- Grips all the lines of a robot's harness where they leave a conduit, so that no pull reaches the plugs.
- One at each end of the harness, 2,000 a year.
- Datum: the bundle's axis. One 2.5 mm line lies on it. On an 11 mm circle lie lines of 6, 3, 6 and 4 mm. On a 25 mm circle lie ten: 4.5, 4.5, 5, 4.5, 4.5, 5, 4, 7, 4 and 5 mm.
- Two metal jaws, 7.94 mm thick, close round it to a 36 mm bore.
- Air tubes are among the lines and must not be pinched shut.
- Plugs can be fitted after the lines are in place.

Fifteen lines of seven diameters need an even grip, so a soft body must fill the space between them. TPE is moulded with every hole in place.

Each hole is 0.6 mm smaller than its line at the flange and 0.1 mm at the far end, and grips lightly from the start. The body is 37.5 mm across at the flange and 37.1 mm at its end; closing it to 36 mm takes 6 to 8% off its area and presses it onto all lines at once. The bore limits the squeeze, which protects the air tubes.

Since plugs go on later, the lines are threaded through and the body needs no slit, which would open under load.

A flange 40 mm across and 1.5 mm thick rests against the jaws and takes the pull that friction does not. It also lies on the mould's parting, with slight draft on the body and in the holes.

The part in build123d (millimetres):

```python
"""Harness grommet. The lines are threaded through it before their plugs go on. It is drawn as moulded; the jaws close it onto them, and its flange takes their pull"""

import math
from types import SimpleNamespace as Sizes
from build123d import *

DRAFT = 1.5
JAW = Sizes(bore=36, outside=45, thick=7.94, ears=(24, 52, 2), screws=22, tail=(78, 30, 4), feet=(33, 9), boss=12, thread=8.5)
GROMMET_D, GROMMET_FLANGE, GROMMET_GRIP = 37.5, (40, 1.5), 0.6


def polar(radius, degrees, centre=(0, 0)):
    return (centre[0] + radius * math.cos(math.radians(degrees)), centre[1] + radius * math.sin(math.radians(degrees)))


def circle_of(diameter, count, first=0, centre=(0, 0)):
    return [polar(diameter / 2, first + 360 * k / count, centre) for k in range(count)]


def upper(z, x=0):
    """A face that looks up."""
    return Plane((x, 0, z), x_dir=(1, 0, 0), z_dir=(0, 0, 1))


def discs(diameter, plane=Plane.XY, at=((0, 0),)):
    with BuildSketch(plane) as sketch:
        with Locations(*at):
            Circle(diameter / 2)
    return sketch.sketch


RIM_LINES = list(zip((4.5, 4.5, 5, 4.5, 4.5, 5, 4, 7, 4, 5), circle_of(25, 10, 18)))
CORE_LINES = list(zip((6, 3, 6, 4), circle_of(11, 4)))
EARTH_LINE = (2.5, (0, 0))

flange_d, flange = GROMMET_FLANGE
with BuildPart() as grommet:
    extrude(discs(flange_d), flange, taper=DRAFT)
    extrude(discs(GROMMET_D, upper(flange)), JAW.thick, taper=DRAFT)
    for d, at in (*RIM_LINES, *CORE_LINES, EARTH_LINE):
        extrude(discs(d - GROMMET_GRIP, at=[at]), flange + JAW.thick, taper=-DRAFT, mode=Mode.SUBTRACT)

result = grommet.part
```
